A seabed trencher carries a power cable up to 250 mm thick along an open trough, and this upright piece keeps it from rolling off the right edge, yet lets it be laid in sideways over the top with up to 2 t resting there. Measured from the rear end of the trough's floor, the floor climbs forward at 11°, rounds a crest of 3,310 mm radius (71 mm up, 680 mm ahead) and falls at 8.5° to its front end, 4,549 mm ahead and 470 mm down, where a guide 200 mm high carries on. A beam crosses 558 mm above the datum, between 1,200 and 1,600 mm ahead, and needs 380 mm clear beneath it over the finished edge, which gets a 30 mm round bar on top; we need two a year, for use in sea water.

The piece must be tall enough to guide the cable but low where the cable enters. It is one flat profile, so I cut it from 10 mm S355 plate and weld it to the trough's edge.

The lower edge follows the floor exactly. At the front the wall is 170 mm high, so with the 30 mm bar it meets the 200 mm guide flush. The top runs parallel to the 8.5° slope until it is 103 mm above the datum, then stays level to the rear. That leaves 558 - 103 - 30 = 425 mm under the beam.

The price is a wall only about 33 mm high at the crest, 63 mm with the bar. The change of slope is rounded to 500 mm, so the bar can be bent along it and the cable meets no corner. With 20 kN straight down on 250 mm of edge, the plate sees 8 MPa. Dragged in sideways over the bar, at a friction of 0.3, the cable also pushes with 6 kN, 200 mm above the floor. That bends the plate's foot with 6,000 × 200 / (250 × 10² / 6) = 288 MPa. Together that is 296 MPa, under the 355 MPa at which S355 yields.

CAD program (CadQuery, mm):

```python
"""Trough right wall. y runs forward and z up; the rear end of the trough's floor, the brief's datum, lies at y = -1998.6, z = 1541.7."""

import math
import cadquery as cq

NOSE_Y = 2550
CABLE_BEND = 3300
WAY_T = 10
TROUGH_KNEE, TROUGH_SLOPES, TROUGH_TAIL = (-1390, 1660), (8.5, 11), 620
WALL_HS = (400, 170)
WALL_TOPS = (1900, 1645)
WALL_BEND = 500
CORNER_R = 50


def polar(r, degrees, centre=(0, 0)):
    return centre[0] + r * math.cos(math.radians(degrees)), centre[1] + r * math.sin(math.radians(degrees))


def trough_at(y):
    """The point of the trough's long slope at that y."""
    return y, TROUGH_KNEE[1] - (y - TROUGH_KNEE[0]) * math.tan(math.radians(TROUGH_SLOPES[0]))


TROUGH = [trough_at(NOSE_Y), TROUGH_KNEE, polar(TROUGH_TAIL, 180 + TROUGH_SLOPES[1], TROUGH_KNEE)]
height = WALL_HS[1]
top = WALL_TOPS[1]

nose = (NOSE_Y, TROUGH[0][1] + height)
rear = TROUGH[-1][0]
# where the wall's sloping edge reaches its level top
brow = (NOSE_Y - (top - nose[1]) / math.tan(math.radians(TROUGH_SLOPES[0])), top)

# lengths from the corners to the ends of their arcs
knee_run = (CABLE_BEND + WAY_T) * math.tan(math.radians(sum(TROUGH_SLOPES) / 2))
brow_run = WALL_BEND * math.tan(math.radians(TROUGH_SLOPES[0] / 2))

plate = (
    cq.Workplane("YZ")
    .moveTo(*TROUGH[0])
    .lineTo(*polar(knee_run, -TROUGH_SLOPES[0], TROUGH_KNEE))
    .tangentArcPoint(polar(knee_run, 180 + TROUGH_SLOPES[1], TROUGH_KNEE), relative=False)
    .lineTo(*TROUGH[-1])
    .lineTo(rear, top - CORNER_R)
    .tangentArcPoint((rear + CORNER_R, top), relative=False)
    .lineTo(brow[0] - brow_run, top)
    .tangentArcPoint(polar(brow_run, -TROUGH_SLOPES[0], brow), relative=False)
    .lineTo(*nose)
    .close()
    .extrude(WAY_T)
)

result = plate
```
